Output shaft and last wheel of a micro servo: endless turning, 0.18 N m at stall, 16 N sideways from the arm at z 32.9. All mm; z from the servo's underside.

- Driving pinion, 5.42 from the axis: 9 teeth, module 0.25, 20°, shift +0.35, z 22.3–25.25; reduction 3.78. The wheel under yours tops out at z 22.3.
- Brass bush, bore 4.6, z 26.8–28.3; its lower face stops upward pull.
- Plastic bearing, bore 1.5, z 14.0–17.8.
- A free gear, bore 1.5, turns on your shaft, z 19.65–22.6; its top, countersunk at 90° to 1.8 across, stops downward push.
- Sensor's hollow shaft, z 13.8 down to 11.1: bore 1.485, flat 0.42 from the axis; pushes on by hand.
- Arm: 24-tooth spline, 4.5 over tips, 4.0 at roots; rests on your end at z 31.3, M2 screw reaching 3.3 in.
- Cavity radius 4.7 round the wheel.

100,000 a year, greased.

Five functions share one axis, and any joint between them would add play, so this is one metal-moulded piece in 42CrMo4. It is hardened, then ground on journal and spindle in one holding.

The reduction gives 34 teeth. The wheel is 8.88 mm across and 2.5 mm wide, inside the cavity. A 5.3 mm collar ends 0.1 mm under the bush.

The 1.485 mm spindle is the thin spot. Tooth and arm loads put about 25 N on the lower bearing, 4.85 mm below the wheel: 25 × 4.85 / 0.32 = 380 MPa, before the free gear's push. The hardened steel bears that, and a 0.15 mm fillet eases the root.

The sensor's flat is 0.45 mm from the axis, so it grips by 0.03 mm without lost motion. The end is tapped M2, 4 mm deep. A shallow groove there keeps the mould's gate mark off the arm.

CAD program (build123d, mm):

```python
"""Output gear. Heights count from the underside of its wheel, which lies at z 22.65 in the servo."""

from collections import namedtuple
from math import acos, cos, pi, radians, sin, tan
from build123d import *

DRAFT = 0.5
PLAY = 0.05  # above and below the wheel's underside, to find the edge at the spindle's root
RUN = 0.015  # off each shaft that runs in a reamed bore
EDGE = 0.1  # lead-in on small metal pieces
Mesh, Gear = namedtuple("Mesh", "module pinion wheel"), namedtuple("Gear", "teeth shift addendum")
MESH_4 = Mesh(0.25, Gear(9, 0.35, 0.95), Gear(34, -0.25, 1.0))
PRESSURE_ANGLE = 20
ROOT_ROOM = 0.15  # in modules, under the other gear's tips
BACKLASH = 0.025  # all off the wheels' teeth, so that the pinions keep blunt tips


def tip_radius(mesh, gear):
    return mesh.module * (gear.teeth / 2 + gear.shift + gear.addendum)


OUTPUT_FACE = 2.5
BUSH_BORE, SPINDLE_BORE = 4.6, 1.5
COLLAR_D, COLLAR_TOP = 5.3, 4.05
JOURNAL_D, JOURNAL_TOP = BUSH_BORE - RUN, 5.65
SPLINE_D, SPLINE_ROOT_D, SPLINE_TOP = 4.5, 4.0, 8.65
SPLINE_TEETH = 24  # the 24-tooth micro servo spline
GATE_X, GATE_GROOVE, GATE_SINK = -1.2, 1.0, 0.15  # a groove in the spline's flat end keeps the mark of the mould's gate off the horn
SPINDLE_D, SPINDLE_LENGTH, SPINDLE_ROOT_R, SPINDLE_LEAD = SPINDLE_BORE - RUN, 10.5, 0.15, 0.25  # the free gear's axle
FLAT, FLAT_LENGTH = 0.45, 2.0  # from the axis; turns the sensor, below the bearing where nothing bends the spindle
THREAD_D, THREAD_PITCH, THREAD_DEPTH = 2.0, 0.4, 4.0  # M2 for the horn screw
TAP_DRILL_D, TAP_DRILL_DEPTH = THREAD_D - THREAD_PITCH, 5.2
UP = (Align.CENTER, Align.CENTER, Align.MIN)
DOWN = (Align.CENTER, Align.CENTER, Align.MAX)


def level(z):
    return Plane.XY.offset(z)


def under(z):
    """A plane that looks down, for features that hang."""
    return Plane((0, 0, z), x_dir=(1, 0, 0), z_dir=(0, 0, -1))


def gear_outline(mesh, gear):
    """Involute teeth: a pinion has a tooth on +x, a wheel a gap on -x."""
    module, (teeth, shift, _), angle = mesh.module, gear, radians(PRESSURE_ANGLE)
    mate, thinning, start = (mesh.wheel, 0, 0) if gear is mesh.pinion else (mesh.pinion, BACKLASH, 180 + 180 / teeth)
    base = module * teeth / 2 * cos(angle)
    root = module * (teeth / 2 + shift - mate.addendum - ROOT_ROOM)
    tip = tip_radius(mesh, gear)

    def flank(r, side):
        roll = acos(min(base / r, 1))
        half = (pi / 2 + 2 * shift * tan(angle) - thinning / module) / teeth + tan(angle) - angle - tan(roll) + roll
        return r * cos(half), side * r * sin(half)

    foot, sunk = max(base, root - module / 10), root - module / 2
    with BuildSketch() as tooth:
        with BuildLine():
            for side in (-1, 1):
                ThreePointArc(flank(foot, side), flank((foot + tip) / 2, side), flank(tip, side))
            ThreePointArc(flank(tip, -1), (tip, 0), flank(tip, 1))
            Polyline(flank(foot, -1), flank(sunk, -1), flank(sunk, 1), flank(foot, 1))
        make_face()
    with BuildSketch() as outline:
        Circle(root)
        with PolarLocations(0, teeth, start):
            add(tooth.sketch)
    return outline.sketch


def spline_outline(z, play=0.0):
    """Serrations with a land of a fifth of the pitch at tip and root."""
    tip, root, pitch = (SPLINE_D + play) / 2, (SPLINE_ROOT_D + play) / 2, 2 * pi / SPLINE_TEETH
    corners = [(r, (k + share) * pitch) for k in range(SPLINE_TEETH) for r, share in ((root, -0.4), (tip, -0.1), (tip, 0.1), (root, 0.4))]
    with BuildSketch(level(z)) as outline:
        Polygon(*[(r * cos(a), r * sin(a)) for r, a in corners], align=None)
    return outline.sketch


def output_gear_blank(stock=0.0, draft=0.0):
    """Spindle, wheel, thrust collar, journal and spline; no stop lug, for a full turn. Stock and draft are ground off spindle and journal."""
    with BuildPart() as gear:
        with BuildSketch(level(-SPINDLE_LENGTH)):
            Circle((SPINDLE_D + stock) / 2)
        extrude(amount=SPINDLE_LENGTH, taper=-draft)
        with Locations((FLAT, 0, FLAT_LENGTH - SPINDLE_LENGTH)):
            Box(SPINDLE_D, 2 * SPINDLE_D, FLAT_LENGTH, align=(Align.MIN, Align.CENTER, Align.MAX), mode=Mode.SUBTRACT)
        chamfer(gear.edges().group_by(Axis.Z)[0], SPINDLE_LEAD)
        Cylinder(COLLAR_D / 2, COLLAR_TOP, align=UP)
        fillet(gear.edges().filter_by_position(Axis.Z, -PLAY, PLAY).sort_by(SortBy.LENGTH)[0], SPINDLE_ROOT_R)
        extrude(gear_outline(MESH_4, MESH_4.wheel), OUTPUT_FACE)
        Cylinder((JOURNAL_D + stock) / 2, JOURNAL_TOP, align=UP)
        with BuildPart():
            extrude(spline_outline(JOURNAL_TOP), SPLINE_TOP - JOURNAL_TOP)
            with Locations((0, 0, SPLINE_TOP)):
                Cone(SPLINE_D, SPLINE_D / 2 - 2 * EDGE, SPLINE_TOP / 2, align=DOWN, mode=Mode.INTERSECT)
        with BuildSketch(under(SPLINE_TOP)):
            with Locations((GATE_X / 2, 0)):
                SlotCenterToCenter(-GATE_X, GATE_GROOVE)
        extrude(amount=GATE_SINK, taper=DRAFT, mode=Mode.SUBTRACT)
        with Locations((0, 0, SPLINE_TOP)):
            Cylinder((TAP_DRILL_D - stock) / 2, TAP_DRILL_DEPTH, align=DOWN, mode=Mode.SUBTRACT)
    return gear.part


with BuildPart() as gear:
    add(output_gear_blank())
    with Locations((0, 0, SPLINE_TOP)):
        Cylinder(THREAD_D / 2, THREAD_DEPTH, align=DOWN, mode=Mode.SUBTRACT)

result = gear.part
```
